Vacuum cups on a robot's gripper hang from crosswise tubes. Two of these parts hold each tube and let it be turned and shifted when the cups are set. Datum: the flat face of the bracket that carries the part.

- Tube: 40 mm outside, axis 37 mm from the face and parallel to it.
- Bracket: 80 mm thick, with two 9 mm through holes, 78 mm apart in the tube's direction. M8 x 95 screws come through them.
- Cup arms, 18 mm thick, leave the tube 92 mm to one side of the part's middle and 105 mm to the other.
- The next tube runs parallel, 160 mm away.
- Load per part: 90 N away from the bracket and 7.6 N m of twist about the tube.
- Quantity: 320 a year, eight to a gripper.

The tube must be adjustable and yet not slip, which calls for a split clamp. The block is 50 x 80 x 100 mm, sawn from aluminium flat bar, then bored, drilled, tapped and slit on a mill. It is anodised black.

The 40 mm bore leaves 17 mm toward the bracket, which takes nearly two diameters of M8 thread and forms the hinge. The walls beside the bore are 5 mm. A 3 mm slit runs from the bore to the free end, and one M8 screw crosses it 69 mm from the face.

At a friction of 0.15, holding 7.6 N m takes 7.6 / (2 x 0.15 x 0.020) = 1,270 N on the tube. The screw sits about twice as far from the hinge as the tube does, so it needs only some 600 N. An M8 screw gives many times that. The 100 mm length keeps clear of the cup arms on both sides.

CAD program (build123d, mm):

```python
"""Upright clamp."""

import math
from functools import cache
from typing import NamedTuple
from build123d import *

X, Y, Z = Vector(1, 0, 0), Vector(0, 1, 0), Vector(0, 0, 1)
ORIGIN, CUT = Vector(0, 0, 0), Mode.SUBTRACT
PITCH = {3: 0.5, 4: 0.7, 5: 0.8, 6: 1, 8: 1.25, 10: 1.5, 12: 1.75, 16: 2, 20: 2.5, 24: 3}
CLEAR = {3: 3.4, 4: 4.5, 5: 5.5, 6: 6.6, 8: 9, 10: 11, 12: 13.5, 16: 17.5, 20: 22, 24: 25}
SINK = {3: 6.5, 4: 8, 5: 10, 6: 11, 8: 15, 10: 18, 12: 20, 16: 26, 20: 40, 24: 48}
RIVET_NUT = {4: (6, 10), 5: (7, 12), 6: (9, 14)}  # shank and hole, length
BOOM_CLAMP = (50, 80, 100)
CLAMP_SLIT = 3
CLAMP_SCREWS = 78
UPRIGHT = (20, 40)
UPRIGHT_Y, PINCH_SCREW_Y = -37, -69  # from the bracket's face


class Holes(NamedTuple):
    """A pattern of like holes. They start at the points and run against "out"; kind: tap, screw (clearance), nut (for a rivet nut), drill or ream."""
    out: Vector
    points: list
    size: float
    depth: float
    kind: str = "tap"
    sink: float = 0  # depth of the counterbore
    through: bool = False
    pitch: float = 0  # if not coarse
    pointed: bool = False  # it ends in the drill's cone

    @property
    def d(self):
        return CLEAR[self.size] if self.kind == "screw" else RIVET_NUT[self.size][0] if self.kind == "nut" else self.size

    @property
    def lead(self):
        return self.pitch or PITCH[self.size]


class Seat(NamedTuple):
    """A round machined face or bore. "at" is the middle of its floor; "stock" is what the cutter takes above it; "cored" is the opening that it starts from."""
    out: Vector
    at: Vector
    d: float
    stock: float
    cored: float = 0
    lead: float = 0  # chamfer at the mouth


def across(way):
    """The two axes that a sketch square to this way is drawn in."""
    return (Y, Z) if abs(way.X) > 0.99 else (X, Z) if abs(way.Y) > 0.99 else (X, Y)


def facing(way, at=ORIGIN, x_dir=None):
    return Plane(origin=at, x_dir=x_dir or (across(way)[0] if max(map(abs, way)) > 0.9999 else None), z_dir=way)


def outline(plane, points):
    """A sketch through points (u, v) or (u, v, corner radius)."""
    points = [p for p, q in zip(points, [*points[1:], points[0]]) if math.dist(p[:2], q[:2]) > 1e-9]
    with BuildSketch(plane) as sketch:
        Polygon(*[p[:2] for p in points], align=None)
        for u, v, radius in (p for p in points if len(p) > 2 and p[2]):
            fillet(sketch.vertices().sort_by_distance((u, v, 0))[0], radius)
    return sketch.sketch


def slab(way, start, end, points, mode=Mode.ADD):
    """An outline extruded along X, Y or Z from start to end."""
    u, v = across(way)
    return extrude(outline(Plane(origin=way * start, x_dir=u, z_dir=u.cross(v)), points), end - start, dir=way, mode=mode)


def block(x0, x1, y0, y1, z0, z1, radius=0, way=Z, mode=Mode.ADD):
    """A box; its edges along "way" are rounded."""
    spans = [(x0, x1), (y0, y1), (z0, z1)]
    start, end = spans.pop([X, Y, Z].index(way))
    (u0, u1), (v0, v1) = spans
    return slab(way, start, end, [(u0, v0, radius), (u1, v0, radius), (u1, v1, radius), (u0, v1, radius)], mode)


def turned(profile, way=Z, at=ORIGIN, mode=Mode.ADD):
    """A profile of (radius, height) revolved about the line through "at" along "way"."""
    u = facing(way).x_dir
    return revolve(outline(Plane(origin=at, x_dir=u, z_dir=u.cross(way)), profile), Axis(at, way), mode=mode)


def rods(way, points, d, length, mode=Mode.ADD):
    """Cylinders from the points along "way"."""
    with Locations(*[facing(way, p) for p in points]):
        Cylinder(d / 2, length, align=(Align.CENTER, Align.CENTER, Align.MIN), mode=mode)


def drill(*patterns, mode=CUT):
    for h in patterns:
        rods(-h.out, h.points, h.d, h.depth, mode)
        if h.kind == "tap" and not h.through:
            rods(-h.out, h.points, h.size - h.lead, h.depth + 2 * h.lead, mode)
        for p in h.points * h.pointed:
            turned([(0, h.depth), (h.d / 2, h.depth), (0, h.depth + 0.29 * h.d)], -h.out, p, mode)
        if h.sink:
            rods(-h.out, h.points, SINK[h.size], h.sink, mode)


def machine(*features, mode=CUT):
    for f in features:
        if isinstance(f, Holes):
            drill(f, mode=mode)
        else:
            turned([(0, 0), (f.d / 2, 0), (f.d / 2, f.stock - f.lead), (f.d / 2 + f.lead, f.stock), (0, f.stock)], f.out, f.at, mode)


UPRIGHT_CLAMP = {
    "tube seat": Seat(Z, Vector(0, UPRIGHT_Y, -BOOM_CLAMP[2] / 2), UPRIGHT[1], BOOM_CLAMP[2], 0, 0.8),
    "boom screws": Holes(Y, [Z * (s * CLAMP_SCREWS / 2) for s in (-1, 1)], 8, 18, through=True),
    "pinch hole": Holes(X, [Vector(BOOM_CLAMP[0] / 2, PINCH_SCREW_Y, 0)], 8, BOOM_CLAMP[0] / 2, "screw", through=True),
    "pinch thread": Holes(X, [Vector(-CLAMP_SLIT / 2, PINCH_SCREW_Y, 0)], 8, (BOOM_CLAMP[0] - CLAMP_SLIT) / 2, through=True),
}


@cache
def make_upright_clamp():
    """Lies on the bracket's face, at y = 0, and reaches toward -y; the bracket's screws hold it. Its own screw draws the slit shut round the tube."""
    width, height, length = BOOM_CLAMP
    with BuildPart() as clamp:
        block(-width / 2, width / 2, -height, 0, -length / 2, length / 2)
        machine(*UPRIGHT_CLAMP.values())
        block(-CLAMP_SLIT / 2, CLAMP_SLIT / 2, -height, UPRIGHT_Y, -length / 2, length / 2, mode=CUT)
    return clamp.part


result = make_upright_clamp()
```
